A latch holds a busbar adapter behind a copper bar. It is made for 10 mm bars; on 5 mm bars this removable piece fills the difference. The fitter pulls it off by hand when the bar is thick.

All sizes are from the bar's front face (y = 12) and the housing's lower edge (z = 0). The thin bar's back face is at y = 17, its lower edge at z = 19. The latch's catch has its face at y = 22.7, from z = 15 up to a flat top at z = 21.5. In front of it stands a post, y = 18.7 to 20.55, top z = 17.5, whose front face steps back 0.7 mm below z = 11. Both are 6.75 mm wide.

The latch must not rise before the bar is within 1 mm of home. A tug presses the bar on this piece with 19 N. Quantity: 60,000 a year.

To keep the latch down until the bar is nearly home, the spacer carries the catch's flat top forward without a step, at z = 21.5, to y = 17.7. That is 0.7 mm behind the thin bar. Its back rests on the catch face, so the 19 N passes straight through in compression and does not load the clip.

The clip is a fork over the post. The back leg fills the gap to the catch. The front arm is 1 mm thick and hooks under the post's step with a 0.5 mm barb. Over the 7.75 mm from crotch to barb, the strain is 1.5 x 1 x 0.5 / 7.75² = 1.2%, low enough for PA6-GF30 V0 to be clipped on and pulled off.

The whole piece is one profile, 6.75 mm wide, so a simple injection mould without slides makes it.

The model, in OpenSCAD:

```openscad
// Latch spacer.

$fn = 96;

PITCH = 27;
SIDE = 2;
COVER_T = 1.6;
DRAFT = 0.5;
PLAY = 0.25;
FIT = 0.1;     // the play of what locates
ROOT = 0.6;    // the radius of moulded inside corners
SPLIT = PITCH - COVER_T;
BAR_W = 12;
BAR_THIN = 5;
BAR_THICK = 10;
SEAT_Y = 12;
SEAT_TOP = 31;
BAR_Z = SEAT_TOP - BAR_W;
CATCH_X = 18.4;
CATCH_H = 2.5;
CATCH_PLAY = 0.7;
CATCH_Y = SEAT_Y + BAR_THICK + CATCH_PLAY;
CATCH_TOP = BAR_Z + CATCH_H;
SADDLE_Y = [18.7, 20.55];
SADDLE_Z = 15;
SADDLE_STEP = 11;
SADDLE_BARB = 0.5;    // on this piece's long front arm
BARB = 0.7;

// Points of an arc, from angle a0 to a1
function arc(centre, r, a0, a1, steps = $fn / 4) =
    [for (i = [0 : steps]) let (a = a0 + (a1 - a0) * i / steps) centre + r * [cos(a), sin(a)]];

function unit(v) = v / norm(v);
function left(v) = [-v[1], v[0]];

// Moves every side of a counterclockwise outline inwards by d
function inset(points, d) =
    let (n = len(points))
    [for (i = [0 : n - 1])
        let (a = left(unit(points[i] - points[(i + n - 1) % n])),
             b = left(unit(points[(i + 1) % n] - points[i])))
        points[i] + d * (a + b) / (1 + a * b)];

// A prism that has its full size at z = 0 and narrows by the draft
module drafted(depth, points) {
    n = len(points);
    far = inset(points, depth * tan(DRAFT));
    polyhedron(
        points = concat([for (p = points) [p[0], p[1], 0]], [for (p = far) [p[0], p[1], depth]]),
        faces = concat(
            [[for (i = [0 : n - 1]) i]],
            [[for (i = [n - 1 : -1 : 0]) n + i]],
            [for (i = [0 : n - 1]) let (j = (i + 1) % n) [i, n + i, n + j, j]]),
        convexity = 4);
}

module sideways(x0, x1, points) {
    translate([x0, 0, 0])
        rotate([90, 0, 90])
            drafted(x1 - x0, points);
}

// Carries the catch's top on, without a step, to the back of a 5 mm bar, so the latch rises only at home; pulled off for 10 mm bars
front = CATCH_Y - BAR_THICK + BAR_THIN;
arm = SADDLE_Y[0];
post = SADDLE_Y[1] + FIT / 2;
crotch = BAR_Z - PLAY;
catch = SADDLE_STEP;
tip = SADDLE_STEP - SIDE;

sideways(CATCH_X, SPLIT - PLAY, concat(
    [[front, tip], [arm - FIT, tip],
     [arm + SADDLE_BARB, catch - BARB], [arm + SADDLE_BARB, catch - PLAY], [arm, catch]],
    arc([arm + ROOT, crotch - ROOT], ROOT, 180, 90),
    arc([post - ROOT, crotch - ROOT], ROOT, 90, 0),
    [[post, SADDLE_Z], [CATCH_Y, SADDLE_Z], [CATCH_Y, CATCH_TOP], [front, CATCH_TOP]]));
```
